- Purpose: anchors one end of a small plastic connector to a circuit board, and closes the open-bottomed channel in which an arm of its slider runs.
- Sizes in mm: x from the connector's middle, y forward from its rear face, z up from the board.
- Housing slot: x 8.6–8.8, z 1.0–2.35, y 0.25–1.5, entered from the front. Below it is solid plastic with its front face at y 1.5; in front, the slit stays open.
- Slider arm: x 9.3–10.3, underside z 0.4, top z 2.3, outer lower edge chamfered 0.25. It slides along y and must be free to drop 0.2. The channel is open below as far as y 4.15.
- Solder pad: up to 2.5 wide and 3 long.
- Load: half of a 25 N hand pull, forward along the board.
- Reflow at 250 °C; foot flat with the connector's other feet within 0.10.
- Needed: 2,000,000 a year.

The tab has to pass under the arm and still reach the slot beside it, so it is a U of strip: inner leg in the slit, flat foot on the pad, outer leg beyond the arm. The slot sets the thickness at 0.2 mm. Nothing here works as a spring, so brass is enough; it bends easily at 0.25 mm inside radius and takes tin for soldering. A progressive die cuts and bends it.

The foot's top at z = 0.2 leaves the arm exactly its 0.2 mm of drop. A toe 0.9 mm wide carries the foot forward to y = 4.15 and closes the channel. The outer leg leans out 4°, clear of the arm.

Two prongs reach through the slot to the rear face, each with a 0.1 mm barb that bites as the tab is pressed in. A forward pull doesn't rely on the barbs: the plastic bears on the inner leg's rear edge at y = 1.5. The foot's flat and toe give about 2.7 mm² of solder, or 12.5 / 2.7 = 4.6 MPa.

The part in CadQuery (millimetres):

```python
"""Right tab."""

from math import cos, radians, sin, tan
import cadquery as cq

WAYS, PITCH = 16, 1.0
CABLE_W = (WAYS + 1) * PITCH
PLAY = 0.1  # on each side of cable and slider
MOUTH_X = CABLE_W / 2 + PLAY  # sizes in x count from the middle
BITE, BARB_L = 0.1, 0.25  # barbs of contacts and tabs
CORNER_R = 0.12  # stamped corners
DEPTH = 4.15
SLIT_Y = 1.5
TAB_T, TAB_R, TAB_W, TAB_H, TAB_LEAN = 0.2, 0.25, 1.5, 2.65, 4
FOOT_IN, FOOT_OUT = MOUTH_X + TAB_T / 2, 10.47  # where the legs' middle planes meet the foot's
TOE_X, TOE_W = (FOOT_IN + FOOT_OUT) / 2, 0.9
ANCHOR_LOW, ANCHOR_HIGH = 1.0, 2.35
PRONG_Y, PRONG_W, PRONG_TIP, PRONG_LEAD = 0, 0.4, 0.25, 0.25
NOTCH_Y, PRONG_BARB_Y = 0.6, 1.0


def mirrored(corners, middle):
    """The corners mirrored about the height middle, last one first."""
    return [(y, 2 * middle - z) for y, z in reversed(corners)]


def barb(y, z, way):
    """Corners of a saw tooth on the edge at z, from its ramp to its steep back at y; way -1 turns it half round."""
    return [(y + way * BARB_L, z), (y, z + way * BITE), (y, z)]


def anchor_edge():
    """Corners in y and z of the tab's two barbed prongs, from top to bottom."""
    lower = [(NOTCH_Y, ANCHOR_LOW + PRONG_W), (PRONG_Y, ANCHOR_LOW + PRONG_W),
             (PRONG_Y, ANCHOR_LOW + PRONG_W - PRONG_TIP), (PRONG_Y + PRONG_LEAD, ANCHOR_LOW),
             *barb(PRONG_BARB_Y, ANCHOR_LOW, -1)]
    return mirrored(lower, (ANCHOR_LOW + ANCHOR_HIGH) / 2) + lower


mid, front = TAB_T / 2, SLIT_Y + TAB_W
lean = radians(TAB_LEAN)
top_x = FOOT_OUT + (TAB_H - mid) * tan(lean)
bend = mid / cos(lean) - mid * tan(lean)  # from FOOT_OUT to the sharp corners of the outer bend

# Inner leg, solder foot, and the outer leg, which leans away from the slider's arm
legs = (
    cq.Workplane("XZ", origin=(0, SLIT_Y, 0))
    .polyline([
        (MOUTH_X, ANCHOR_LOW),
        (MOUTH_X, 0),
        (FOOT_OUT + bend, 0),
        (top_x + mid * cos(lean), TAB_H - mid * sin(lean)),
        (top_x - mid * cos(lean), TAB_H + mid * sin(lean)),
        (FOOT_OUT - bend, TAB_T),
        (MOUTH_X + TAB_T, TAB_T),
        (MOUTH_X + TAB_T, ANCHOR_LOW),
    ])
    .close()
    .extrude(-TAB_W)
)
legs = legs.edges("|Y").filter(lambda e: abs(e.Center().z - TAB_T) < 0.001).fillet(TAB_R)
legs = legs.edges("|Y").edges("<Z").fillet(TAB_R + TAB_T)
legs = legs.faces(">Z").edges("<Y or >Y").fillet(CORNER_R)

# The foot's toe closes the channel under the slider's arm
toe = (
    cq.Workplane("XY", origin=(TOE_X, front, 0))
    .box(TOE_W, DEPTH - front, TAB_T, centered=(True, False, False))
)

# Anchor on the inner leg
anchor = (
    cq.Workplane("YZ", origin=(MOUTH_X, 0, 0))
    .polyline([(front, ANCHOR_LOW), (front, ANCHOR_HIGH), *anchor_edge()])
    .close()
    .extrude(TAB_T)
)
anchor = anchor.edges("|X").edges(">Y").edges(">Z").fillet(CORNER_R)
# Prong tips and the notch between them
anchor = (
    anchor.edges("|X")
    .filter(lambda e: e.Center().y < NOTCH_Y + 0.1 and ANCHOR_LOW + 0.1 < e.Center().z < ANCHOR_HIGH - 0.1)
    .fillet(CORNER_R)
)

result = legs.union(toe).union(anchor)
```
